- Fixes a zoom camera block of 80 g in its pod. The block must be able to go in and out from the front.
- Datum: the pod's tilt axis; x rearward, y sideways, z along the axis.
- The block is of ABS and spans x = -27.5 to 31, y = ±21 and z = -15 to 17.
- The block's side face is at y = 21. It has two M2 threads there, 3.2 mm deep, at x = -2, z = ±4.
- The pod has a ledge facing forward at x = 2, from y = 22.5 to 28, with M2 threads 5 mm deep at y = 24.3, z = ±9.5.
- Walls round that space: y = 28, z = ±17.5.
- Knocks of 20 g: 16 N.
- Sealed and dry. 150 a year.

The two sets of threads lie at right angles, so a small block joins them: 6061 flat bar, 8 x 6.5 x 26 mm, drilled from two sides. It goes on the camera first, and both slide in together until it meets the ledge. It clears the side wall by 0.5 mm.

The camera's screws enter from the side, with heads sunk 3 mm. That leaves 3.5 mm under them, so an M2 x 6 screw engages 2.5 mm and doesn't bottom in the 3.2 mm thread. The pod's screws enter from the front, where a driver reaches them past the camera. Their heads sink 6 mm and leave 2 mm, which gives 4 mm of thread in the pod.

The pairs are set at z = ±4 and ±9.5, so the bores pass each other with 1.3 mm between them. The 16 N act at the middle of the block, near y = 0, so they pry at both joints. A rearward knock tips the bracket about the ledge's edge at y = 22.5, only 1.8 mm from the pod's screws: 16 x 22.5 / 1.8 = 200 N, or 100 N a screw. At the camera's side face it is 16 x 21 / 4 = 84 N, or 42 N a screw. A stainless M2 screw yields at about 900 N, and 2.5 mm of M2 thread in ABS strips at about 150 N, so access sets the sizes, not strength.

CAD program (FreeCAD, mm):

```python
"""Zoom bracket."""

import FreeCAD as App
import Part
from FreeCAD import Vector

SIDES = (-1, 1)
REAR = Vector(1, 0, 0)
LEFT = Vector(0, -1, 0)
CLEAR = {1.6: 1.8, 2: 2.4, 2.5: 2.9, 3: 3.4, 4: 4.5, 5: 5.5, 6: 6.6}
ZOOM_BLOCK = (-21, 21, -15, 17)
ZOOM_BRACKET_X, ZOOM_BRACKET_Y = (-6, 2), 27.5
ZOOM_SCREWS, ZOOM_BRACKET_SCREWS = [(-2, s * 4) for s in SIDES], [(24.3, s * 9.5) for s in SIDES]


def counterbored(points, way, d, head_depth, depth):
    head = {1.6: 3.3, 2: 4.2, 2.5: 5, 3: 6, 4: 8, 5: 9.5}[d]
    tools = []
    for p in points:
        tools.append(Part.makeCylinder(head / 2, head_depth, p, way))
        tools.append(Part.makeCylinder(CLEAR[d] / 2, depth, p, way))
    return tools


(front, back), inner, outer = ZOOM_BRACKET_X, ZOOM_BLOCK[1], ZOOM_BRACKET_Y
part = Part.makeBox(back - front, outer - inner, 26, Vector(front, inner, -13))
holes = counterbored([Vector(x, outer, z) for x, z in ZOOM_SCREWS], LEFT, 2, 3, outer - inner)
holes += counterbored([Vector(front, y, z) for y, z in ZOOM_BRACKET_SCREWS], REAR, 2, back - front - 2, back - front)
for hole in holes:
    part = part.cut(hole)

result = part.removeSplitter()
Part.show(result)
```
